Each side of a rover has a hollow arm that tilts on a central pivot and drives two wheels by chains in oil. This is its body.

Origin: pivot axis, on the outer mounting face; z outward, y up; mm.

- Wheel cartridges at (±434.5, −125): pilot 91.95, six M8 on 114, flange 142 round the axle. Turning them moves the axles from (±428.5, −125) up to 12 outward and 6 up.
- Reducer at (0, 0): pilot 99.98, flange 140, twelve M6 on 127; 291 N m.
- Controller: four M6, 100 × 48 about (0, −120). Guard rods: M8 at (±42, −168).
- Stop pins, 25 diameter, inside at (±100, −185.8); 7.4 kN.
- Chains sweep 72 round each axle and reach z −73.9, with a connecting link z −78.5; the axles' bolt heads reach z −84.
- A flat inboard cover, drilled to suit, brings 760 N m from the pivot. Eight M8 screw heads, on 104 round the pivot, stand 8 into the case from it.
- Provide filling, draining and breathing.
- Nothing lower than y −250.
- The arm rocks 16° each way, onto buffers that give a little more. At the rear end, which is +x on the right arm and −x on the left, a gantry foot stands 4.8 inboard of the cover, 401 to 521 from the pivot along x and from y 75 up; no cover screw's head may swing into it.
- Six a year.

Six a year, with accurate bores and an oil-tight floor, points to milling from 6061-T6 plate. A casting would need a pattern and the same machining.

- The case is 87 mm deep, 3 mm more than the axles' bolt heads need. It can't be shallower: the pivot's screw heads reach z −79, which leaves only 0.5 mm beside the inner chain's connecting link. Inside, the wall runs 74 mm from the axles' outermost places, which leaves 2 mm round the chain.
- The floor is 20 mm thick under the mounting pads and 9 mm elsewhere. M8 and M6 threads, 13 mm deep, end blind in the pads, so these screws can't leak oil.
- Each pilot bore has a recess at its mouth for an O-ring.
- Walls are 11 mm and take M6 cover screws. Above the pivot the wall is 21 mm, for six M8, since this part of the rim is nearest to the pivot and its load.
- The stop pins sit in 4 mm deep seats inside. Their M8 screws pass through the floor, so they need sealing washers.
- Two M20 filler holes, one M20 drain and an M16 breather hole.
- The lowest edge is at y −210.

The part in build123d (millimetres):

```python
"""Rocker case."""

import math
from build123d import *

PITCH = {2.5: 0.45, 3: 0.5, 4: 0.7, 5: 0.8, 6: 1, 8: 1.25, 10: 1.5, 12: 1.75, 16: 1.5, 20: 1.5, 24: 1.5}
CLEAR = {2.5: 2.9, 3: 3.4, 4: 4.5, 5: 5.5, 6: 6.6, 8: 9, 10: 11, 12: 12.5}
O_RING_RECESS = (2.7, 1.5)
TYRE_R = 305
HALF_BASE = 428.5
BEAM_Z = 315
PIVOT_Z, ROCK = 430, 16
CASE_T = 87
CASE_FLOOR = 20  # at the pads for the cartridges and the drive: their screws end in blind holes, and the oil stays in
CASE_PAD = 11
CASE_R = 85
CASE_WALL = 11
CASE_CROWN = 21  # the wall above the pivot
END_SCREW_ANGLE = 20  # the cover's upper screw at each end stays under the gantry's foot, with the buffer squeezed too
AXLES = [(s * HALF_BASE, TYRE_R - PIVOT_Z) for s in (-1, 1)]
THROW = 6
PILOTS = [(x + math.copysign(THROW, x), y) for x, y in AXLES]
CARTRIDGE_PILOT_D = 92
CARTRIDGE_FLANGE_D = 142
CARTRIDGE_CIRCLE = 114
OIL_PLUGS = [(-105, -72), (105, -72), (0, -184)]  # two to fill by and to feel each chain's slack through, one to drain
BREATHER_AT = (-88, 10)
REDUCER_D = 140
REDUCER_PILOT_D = 100
REDUCER_CIRCLE = 127
REDUCER_SCREWS = 12
CONTROLLER_Y = -120
CONTROLLER_BOLTS = (100, 48)
GUARD_AT = (42, -168)
STOP_PIN_X = 100
STOP_PIN_D = 25
STOP_PIN_SEAT = 4
BUFFER_H = 20
SHOE_RISE = 16
STOP_PIN_Y = (BEAM_Z - BUFFER_H - SHOE_RISE - PIVOT_Z - STOP_PIN_X * math.sin(math.radians(ROCK))) / math.cos(math.radians(ROCK))
SUB = Mode.SUBTRACT
UP = (0, 0, 1)
ON_FLOOR = (Align.CENTER, Align.CENTER, Align.MIN)


def spots(side, level, points):
    """Places on the face that looks along `side`; points are (y, z), (x, z) or (x, y)."""
    axis = "XYZ".index(side[1])
    normal = [int(side[0] + "1") * (k == axis) for k in range(3)]
    along = (0, 1, 0) if axis == 0 else (1, 0, 0)
    return [Location(Plane((*p[:axis], level, *p[axis:]), along, normal)) for p in points]


def polar(r, angle, at=(0, 0)):
    return at[0] + r * math.cos(math.radians(angle)), at[1] + r * math.sin(math.radians(angle))


def circle_of(d, count, start=0, at=(0, 0)):
    return [polar(d / 2, start + 360 * k / count, at) for k in range(count)]


def square_of(w, h=None, at=(0, 0)):
    return [(at[0] + s * w / 2, at[1] + t * (h or w) / 2) for s in (-1, 1) for t in (-1, 1)]


def drill(places, d, depth, lead_in=0):
    with Locations(*places):
        Cylinder(d / 2, depth, align=(Align.CENTER, Align.CENTER, Align.MAX), mode=SUB)
        if lead_in:
            Cone(d / 2 - lead_in, d / 2 + lead_in, 2 * lead_in, align=(Align.CENTER, Align.CENTER, Align.MAX), mode=SUB)


def tap(places, m, depth):
    """A blind thread, and the core hole that runs on past it."""
    drill(places, m, depth)
    drill(places, round(m - PITCH[m] + 0.01, 1), depth + 2.5 * PITCH[m])


def prism(outline, z0, z1, mode=Mode.ADD):
    extrude(outline.moved(Location((0, 0, z0))), z1 - z0, dir=UP, mode=mode)


def rod(d, z0, z1, at=(0, 0), mode=Mode.ADD):
    with Locations((*at, z0)):
        Cylinder(d / 2, z1 - z0, align=ON_FLOOR, mode=mode)


def wrapped(circles):
    """A face stretched round circles (x, y, radius), given anticlockwise."""
    normals = [math.degrees(math.atan2(b[1] - a[1], b[0] - a[0]) - math.acos((a[2] - b[2]) / math.dist(a[:2], b[:2])))
               for a, b in zip(circles, circles[1:] + circles[:1])]
    edges = []
    for k, (a, b) in enumerate(zip(circles, circles[1:] + circles[:1])):
        start, sweep = normals[k - 1], (normals[k] - normals[k - 1]) % 360
        edges += [Edge.make_three_point_arc(*(polar(a[2], start + sweep * f, a) for f in (0, 0.5, 1))),
                  Edge.make_line(polar(a[2], normals[k], a), polar(b[2], normals[k], b))]
    return Face(Wire(edges))


AXLE_FAR = (HALF_BASE + 2 * THROW, AXLES[1][1])  # where a worn chain has its axle
AXLE_HIGH = (AXLE_FAR[0], AXLE_FAR[1] + THROW)


def rocker_outline(r, crown):
    return wrapped([(-AXLE_HIGH[0], AXLE_HIGH[1], r), (-AXLE_FAR[0], AXLE_FAR[1], r), (*AXLE_FAR, r), (*AXLE_HIGH, r), (0, 0, crown)])


def rocker_screws():
    """The cover's screws by size: M8 in the thick wall above the pivot, M6 round the rest.
    There is none above the axles, where the cover swings past the gantry's feet."""
    r, normal = CASE_R - CASE_WALL / 2, 90 + math.degrees(math.atan2(AXLE_HIGH[1], AXLE_HIGH[0]))

    def on_top(out, shares):
        return [polar(out, normal, (AXLE_HIGH[0] * f, AXLE_HIGH[1] * f)) for f in shares]

    half = {8: on_top(CASE_R - 9, (0.06, 0.17, 0.28)),
            6: [*((x, AXLE_FAR[1] - r) for x in range(50, 450, 95)), polar(r, -30, AXLE_FAR), polar(r, END_SCREW_ANGLE, AXLE_HIGH),
                *on_top(r, (0.43, 0.57, 0.71, 0.85))]}
    return {m: [(s * x, y) for s in (-1, 1) for x, y in points] for m, points in half.items()}


STOP_PINS = [(s * STOP_PIN_X, STOP_PIN_Y) for s in (-1, 1)]
GUARDS = [(s * GUARD_AT[0], GUARD_AT[1]) for s in (-1, 1)]
PILOT_BORES = [*((at, CARTRIDGE_PILOT_D) for at in PILOTS), ((0, 0), REDUCER_PILOT_D)]

half = [(OIL_PLUGS[1][0], OIL_PLUGS[2][1], 22), (*OIL_PLUGS[1], 22), (-BREATHER_AT[0], BREATHER_AT[1], 20)]
with BuildPart() as part:
    prism(rocker_outline(CASE_R, CASE_R), -CASE_T, -CASE_PAD)
    prism(wrapped([*half, (0, 0, REDUCER_D / 2 + 8), *((-x, y, r) for x, y, r in half[::-1])]), -CASE_PAD, 0)
    for at in PILOTS:
        rod(CARTRIDGE_FLANGE_D + 2 * THROW, -CASE_PAD, 0, at)
    prism(rocker_outline(CASE_R - CASE_WALL, CASE_R - CASE_CROWN), -CASE_T, -CASE_FLOOR, SUB)
    for at, d in PILOT_BORES:
        drill(spots("+Z", 0, [at]), d + 2 * O_RING_RECESS[0], O_RING_RECESS[1])
        drill(spots("+Z", -O_RING_RECESS[1], [at]), d, CASE_FLOOR, 0.5)
    tap(spots("+Z", 0, [p for at in PILOTS for p in circle_of(CARTRIDGE_CIRCLE, 6, 0, at)] + GUARDS), 8, 13)
    tap(spots("+Z", 0, circle_of(REDUCER_CIRCLE, REDUCER_SCREWS) + square_of(*CONTROLLER_BOLTS, (0, CONTROLLER_Y))), 6, 13)
    drill(spots("+Z", 0, STOP_PINS), CLEAR[8], CASE_FLOOR)
    drill(spots("-Z", -CASE_FLOOR, STOP_PINS), STOP_PIN_D + 0.2, STOP_PIN_SEAT)
    drill(spots("+Z", 0, OIL_PLUGS), 20, CASE_FLOOR)
    drill(spots("+Z", 0, [BREATHER_AT]), 16, CASE_FLOOR)
    for m, points in rocker_screws().items():
        tap(spots("-Z", -CASE_T, points), m, 2.5 * m)

result = part.part
```
